A gearbox has to stand upright between two horizontal plates of a small robot car, and this part holds it there. The plates are 1.5 mm thick with 24 mm between them. Each has two slots in line for this part, 1.6 mm wide and 5.3 mm long, with their outer ends 14.92 mm apart.

The gearbox lies flat against one side. Two M3 bolts hold it, 17.5 mm apart, one above the other about mid-height and centred between the slots.

The tyre can push up to 2.5 N fore or aft, 28.5 mm to the side of this part, and tries to twist it in the slots. Pupils assemble the car, so the gearbox should stay upright in the lower plate before the upper one is on. We need 20,000 a year.

Everything that this part meets lies in one plane, so it is a flat blank with no bends. It is stamped from 1.5 mm aluminium 5052-H32, which suits the 1.6 mm slots, and anodised black. Both 3.2 mm bolt holes are pierced at one station.

Each end has two tabs with a notch between them. The notches' floors lie 24 mm apart, like the plates, and face the metal between the slots. The tabs are as long as the plate is thick, so nothing stands proud.

The twist is 2.5 × 28.5 = 71 N mm, and loose tabs would rattle under it. The tabs' outer edges therefore taper by 8° from 15 mm at the root. They meet the slots' ends 0.04/tan 8° = 0.3 mm before the notch is down, and jam. I estimate that they hold about 120 N mm once the plates are screwed together; that is to be tested. Rounded tips help them into the slots.

CAD program (CadQuery, mm):

```python
"""Motor bracket."""

from math import radians, tan
import cadquery as cq

M3_CLEAR = 3.2
PLATE_T = 1.5
PUNCH_R = 0.6
PLATE_GAP = 24
BRACKET_W = 15
TAB_W = 5
WEDGE_ANGLE = 8
BOLT_PITCH = 17.5


def both_sides(x, y):
    return [(x, y), (x, -y)]


side, shoulder, tip = BRACKET_W / 2, PLATE_GAP / 2, PLATE_GAP / 2 + PLATE_T
wedge = side - PLATE_T * tan(radians(WEDGE_ANGLE))
end = [(side, shoulder), (wedge, tip), (-wedge, tip), (-side, shoulder)]

notches = (
    cq.Workplane("XY")
    .pushPoints(both_sides(0, tip))
    .rect(BRACKET_W - 2 * TAB_W, 2 * PLATE_T)
    .extrude(PLATE_T)
)

bracket = (
    cq.Workplane("XY")
    .polyline(end + [(-x, -y) for x, y in end])
    .close()
    .extrude(PLATE_T)
    .cut(notches)
)
bracket = (
    bracket.edges("|Z")
    .filter(lambda e: abs(e.Center().x) < side - TAB_W / 2 and abs(e.Center().y) < tip - PLATE_T / 2)
    .fillet(PUNCH_R / 2)
)
bracket = (
    bracket.edges("|Z")
    .filter(lambda e: abs(e.Center().y) > tip - PLATE_T / 2)
    .fillet(PUNCH_R)  # lead-in
)

result = (
    bracket.faces(">Z")
    .workplane(origin=(0, 0, 0))
    .pushPoints(both_sides(0, BOLT_PITCH / 2))
    .hole(M3_CLEAR)
)
```
